Each drive wheel of a 10 t cart turns between two bearings that hang under the frame. Design the housing for one bearing; 480 a year.

Datum: the axle's axis, at the housing's face toward the wheel.

- Seat: flat, 107 mm above the axis, with a 2 mm shim between it and the housing, M20 threads at ±122 mm across and 22 and 68 mm along the axis, and 12 mm dowel holes at ±80 mm across, 45 mm along.
- Bearing 80 x 140 x 33 mm, starting 28 mm along. A locknut, 98 mm across and 14 mm wide, follows it and is tightened with a hook spanner.
- Seal 100 x 120 x 12 mm on the wheel side.
- Cap on the other side: 180 mm across, spigot 140 mm, six M8 on 162 mm.
- Loads: 42 kN radial, mostly upward; 29 kN axial.
- Room: 410 mm across, 150 mm below the axis; next part at 128 mm along.
- Grit and shocks.

The shape is a barrel under a foot, and 480 a year justify a pattern, so it is sand cast in ductile iron, which bears shocks. Cast faces have 1 degree of draft; sole, bores and cap face are machined.

The foot is on top, 300 x 93 mm and 33 mm thick, so the wheel's load presses it against the seat. The axial force tips it: 29 kN x 105 mm / 68 mm = 45 kN on two M20 bolts, 22 kN each, against a proof load of 147 kN in class 8.8. Spot faces of 42 mm give the bolts a flat seat with 30 mm of grip.

The barrel is 184 mm across at the wheel side and, with its draft, about 182 at the cap, which leaves 20 mm round the bearing for the cap's threads. It is only 66 mm long, though the foot is 93. The locknut ends at 75 mm and so stands 9 mm out, where a spanner reaches it.

A shoulder carries the bearing at 28 mm. The seal's bore has a 20 degree lead-in and a 3 mm lip to press against. Two 11 mm holes in the foot clamp the casting for boring.

CAD program (CadQuery, mm):

```python
"""Bearing housing."""

import math
import cadquery as cq

SIDES = (1, -1)  # right, left
X = (1, 0, 0)
Y = (0, 1, 0)
CLEAR = {3: 3.2, 4: 4.5, 5: 5.5, 6: 6.6, 8: 9, 10: 11, 12: 13.5, 16: 17.5, 20: 22}  # clearance holes by thread
LEAD_IN = 1
WHEEL_D = 400
AXLE_Z = WHEEL_D / 2
SEAT_Z = 307
SHIM_T = 2
HOUSING_DRAFT = 1
ROLLER_OD = 140
HOUSING_W = 90
HOUSING_D = 184
HOUSING_SHOULDER = 28
HOUSING_CAST_W, CAP_SEAT, HOUSING_CLAMPS = 93, 190, [(s * 98, 88) for s in SIDES]  # the last: holes by which it is clamped for boring
BARREL_W = 66  # the barrel ends short of the foot, so that the locknut stands out for its hook spanner
FOOT_H, FOOT_L, FOOT_T, FOOT_STOCK, FOOT_BLEND = SEAT_Z - SHIM_T - AXLE_Z, 300, 33, 4, 16
FOOT_BOLTS, FOOT_GRIP, SPOT_D = (244, 46), 30, 42
DOWEL_D = 12
DOWEL_PITCH = 160
DOWEL_IN = 18
CAP_T = 30
CAP_PCD = 162
CAP_SCREWS = 6
BIG_SEAL = (100, 120, 12)
SEAL_ANGLE = 20
BIG_CONES = (3, 1)
SEAL_LIP = 3
BIG_SEAL_PASS = 112


def grid(across, along):
    """The four corners of a hole pattern."""
    return [(i * across / 2, j * along / 2) for i in SIDES for j in SIDES]


def circle_of(diameter, count, start=0):
    """Holes evenly spaced on a pitch circle."""
    turns = [math.radians(start + 360 * k / count) for k in range(count)]
    return [(diameter / 2 * math.cos(a), diameter / 2 * math.sin(a)) for a in turns]


def cone_length(depth):
    return abs(depth) / math.tan(math.radians(SEAL_ANGLE))


SEAT_TAPS, SEAT_DOWELS = grid(*FOOT_BOLTS), [(s * DOWEL_PITCH / 2, 0) for s in SIDES]


def housing_outline(barrel):
    """The pedestal's foot as cast, with stock on its sole; with or without the barrel."""
    x, low, high, corner = FOOT_L / 2, FOOT_H - FOOT_T, FOOT_H + FOOT_STOCK, 4
    outline = (
        cq.Workplane("XY")
        .moveTo(-x, high)
        .lineTo(-x, low + corner)
        .tangentArcPoint((-x + corner, low), relative=False)
    )
    if barrel:
        r = HOUSING_D / 2
        blend_y = low - FOOT_BLEND  # centres of the blends
        blend_x = math.sqrt((r + FOOT_BLEND) ** 2 - blend_y**2)
        k = r / (r + FOOT_BLEND)
        outline = (
            outline.lineTo(-blend_x, low)
            .tangentArcPoint((-blend_x * k, blend_y * k), relative=False)
            .threePointArc((0, -r), (blend_x * k, blend_y * k))
            .tangentArcPoint((blend_x, low), relative=False)
        )
    return (
        outline.lineTo(x - corner, low)
        .tangentArcPoint((x, low + corner), relative=False)
        .lineTo(x, high)
        .close()
    )


CAP_HOLES, CAP_TAP_DEPTH = circle_of(CAP_PCD, CAP_SCREWS), 20
BARREL_CAST_W = BARREL_W + HOUSING_CAST_W - HOUSING_W


def housing_casting():
    foot = housing_outline(False).extrude(HOUSING_CAST_W, taper=HOUSING_DRAFT)
    barrel = housing_outline(True).extrude(BARREL_CAST_W, taper=HOUSING_DRAFT)
    return foot.union(barrel)


def on_sole(depth=0):
    """A workplane at a depth below the machined sole, facing out of it."""
    return cq.Workplane(cq.Plane(origin=(0, FOOT_H - depth, HOUSING_W / 2), xDir=X, normal=Y))


# H8 for the seal, H7 for the bearing
bore = (
    cq.Workplane("XZ")
    .polyline([
        (0, 0),
        (BIG_SEAL_PASS / 2, 0),
        (BIG_SEAL_PASS / 2, SEAL_LIP),
        (BIG_SEAL[1] / 2, SEAL_LIP),
        (BIG_SEAL[1] / 2, HOUSING_SHOULDER - cone_length(BIG_CONES[1])),
        (BIG_SEAL[1] / 2 + BIG_CONES[1], HOUSING_SHOULDER),
        (ROLLER_OD / 2, HOUSING_SHOULDER),
        (ROLLER_OD / 2, BARREL_W - LEAD_IN),
        (ROLLER_OD / 2 + LEAD_IN, BARREL_W),
        (0, BARREL_W),
    ])
    .close()
    .revolve(360, (0, 0, 0), (0, 1, 0))
)

barrel_end = cq.Workplane("XY", origin=(0, 0, BARREL_W))

housing = (
    housing_casting()
    .cut(on_sole().rect(2 * FOOT_L, 2 * HOUSING_W).extrude(2 * FOOT_STOCK))
    .cut(cq.Workplane("XY").pushPoints(HOUSING_CLAMPS).circle(CLEAR[10] / 2).extrude(HOUSING_CAST_W))
    .cut(barrel_end.circle(CAP_SEAT / 2).extrude(CAP_T))
    .cut(bore)
    .cut(barrel_end.pushPoints(CAP_HOLES).circle(8 / 2).extrude(-CAP_TAP_DEPTH))  # tapped M8
    .cut(on_sole().pushPoints(SEAT_TAPS).circle(CLEAR[20] / 2).extrude(-FOOT_T))
    .cut(on_sole(FOOT_GRIP).pushPoints(SEAT_TAPS).circle(SPOT_D / 2).extrude(-10))
    .cut(on_sole().pushPoints(SEAT_DOWELS).circle(DOWEL_D / 2).extrude(-DOWEL_IN))
)

result = housing
```
